This cover closes the battery opening under a floor-cleaning robot and carries the 0.4 kg pack, also at 40 g when the carton is dropped. From the robot's centre on the chassis's underside (x sideways, y rearward), the opening is 148 × 39.4 mm about y −82.7, and the pack ends 0.1 mm above the underside. Four round sockets, 9.4 mm wide and 3 mm deep with pilot holes for 2.9 mm tapping screws, lie at (±28, −52.5) and (±61, −113); a caster turns in an opening of radius 20.8 about (0, −130), another cover begins at y −45, nothing may hang more than 3 mm below the chassis, door bars scrape along it, and 100,000 are needed a year.

The pack pulls with 0.4 × 9.81 × 40 = 157 N, about 39 N a screw. Between the screw rows, 60.5 mm apart, that bends the 158 mm wide plate with 1,630 N mm. At 2 mm thick this is about 16 MPa. At the root of each front screw's tab, some 14 mm wide, 39 × 5.5 = 215 N mm makes about 23 MPa. ABS bears both, so no ribs are needed and the cover stays flat.

It is injection moulded. The main outline stops at y −107.5, clear of the caster, and two rounded tabs reach forward to the front screws. Only the upper 0.6 mm of the edge is upright; the rest is bevelled at 50 degrees, so that a door bar slides under it instead of catching.

Four 9 mm spigots enter the chassis's sockets and locate the cover. They also give the depth to sink the screw heads, which would otherwise scrape on the bar.

The part in CadQuery (millimetres):

```python
"""Battery cover. Heights count from the ground: the chassis's underside lies at z = 10 (Z_FLOOR)."""

import cadquery as cq

LARGE = dict(clear=3.2)  # tapping screw 2.9
Z_FLOOR = 10
COVER_SCREWS = [(side * x, y) for x, y in ((28, -52.5), (61, -113)) for side in (1, -1)]


def bevelled(outline):
    """A plate whose lower edge is bevelled."""
    base = cq.Workplane("XY", origin=(0, 0, Z_FLOOR - 0.6))
    bevel = base.placeSketch(outline).extrude(-1.4, taper=50)
    return base.placeSketch(outline).extrude(0.6).union(bevel)


def cover_spigots(cover, points, under):
    """They enter the chassis, and sink the screws' heads."""
    floor = cq.Workplane("XY", origin=(0, 0, Z_FLOOR))
    spigots = floor.pushPoints(points).circle(9 / 2).extrude(3)
    heads = (
        cq.Workplane("XY", origin=(0, 0, under))
        .pushPoints(points)
        .circle(6.2 / 2)
        .extrude(Z_FLOOR + 1 - under, taper=1)
    )
    holes = floor.pushPoints(points).circle(LARGE["clear"] / 2).extrude(3)
    return cover.union(spigots).cut(heads).cut(holes)


def make_battery_cover():
    """Its edge is bevelled, so that it slides over a sill."""
    panel = cq.Sketch().push([(0, -76.5)]).rect(158, 62).reset().vertices().fillet(6)
    tabs = (
        cq.Sketch()
        .push([(x, y + 3) for x, y in COVER_SCREWS[2:]])
        .rect(16, 20)
        .reset()
        .vertices("<Y")
        .fillet(6)
    )
    cover = bevelled(panel).union(bevelled(tabs))
    return cover_spigots(cover, COVER_SCREWS, Z_FLOOR - 2)


result = make_battery_cover()
```
